When someone lifts our reception robot, its two sprung drive carriages sink until a stop ends their travel, without a hard knock. Please design that stop.

Each carriage slides on two upright posts of 12 mm diameter, in greased linear ball bushings of 21 mm outside diameter, sealed at both ends (LMH12LUU). Take the top of the base plate, on which the post stands, as zero. With the robot on the floor, the bushing's lower end is at 17 mm. It may sink 12 mm and no further. Nothing else comes within 15 mm of the post's axis.

Each post's spring presses with 14 N at that point, and half the carriage's weight adds 19 N, so 33 N rests on each stop for as long as the robot is held up. Indoors, 10 to 40 °C. We need 400 a year.

The height follows from the travel: at least 17 − 12 = 5 mm must be left under the load. A plain rubber ring round the post, with a steel washer on top, stops the carriage just short of its limit, and the post keeps both in place.

I use NBR because it stands the bushing's grease and softens the landing. The 12.4 mm bore drops over the 12 mm post with 0.2 mm a side. The 18 mm outside stays within the 21 mm washer, so the whole ring is loaded. Its area is 134 mm², and 33 N makes 0.25 MPa, which squeezes so short a ring by about 0.2 mm, at a modulus of 6 MPa.

Alone, a 5 mm ring misses two things. It presses with all 33 N on the bushing's end seal, which must carry no load; only the steel rim round the seal may. And with the squeeze the carriage sinks 12.2 mm, 0.2 mm too far. So the ring is cut to 4.5 ± 0.2 mm, and a flat 1 mm steel washer of 12.4 mm bore and 21 mm outside is glued on top, to bear on that rim. The washer is a piece of its own, one for each ring; the program draws the ring. Together they stand 5.5 mm high, and 5.3 mm under the load, so the carriage sinks 11.7 mm. The 0.3 mm left over takes up the tolerance of the cut and the rubber's slow creep while the robot is held up.

The ring is cut from tube, so there is no mould to pay for, and the cut length and the washer's thickness set where the carriage meets the stop.

The part in build123d (millimetres):

```python
"""Rebound stop."""

from build123d import *

PLATE_Z = 70
PLATE_T = 15
PLATE_TOP = PLATE_Z + PLATE_T
WHEEL_D = 150
AXLE_Z = WHEEL_D / 2
CARRIAGE_TOP = 78
BUSH_L = 57
BUSH_FLANGE_T = 6
DROOP = 12
STOP_D, STOP_BORE = 18, 12.4
STOP_WASHER_T = 1  # steel washer 12.4 x 21, a piece of its own, glued on top; it bears on the bushing's rim
STOP_SPARE = 0.5  # 0.2 for the squeeze, 0.3 for the cut's tolerance and creep
SPRING_Z = AXLE_Z + CARRIAGE_TOP + BUSH_FLANGE_T
REBOUND_L = SPRING_Z - BUSH_L - DROOP - PLATE_TOP + STOP_SPARE - STOP_WASHER_T
d = STOP_D
bore = STOP_BORE
length = REBOUND_L
edge = 0.0

with BuildPart() as part:
    with BuildSketch():
        Circle(d / 2)
        Circle(bore / 2, mode=Mode.SUBTRACT)
    extrude(amount=length)
    if edge:
        chamfer(part.edges().filter_by(GeomType.CIRCLE), edge)

result = part.part
```
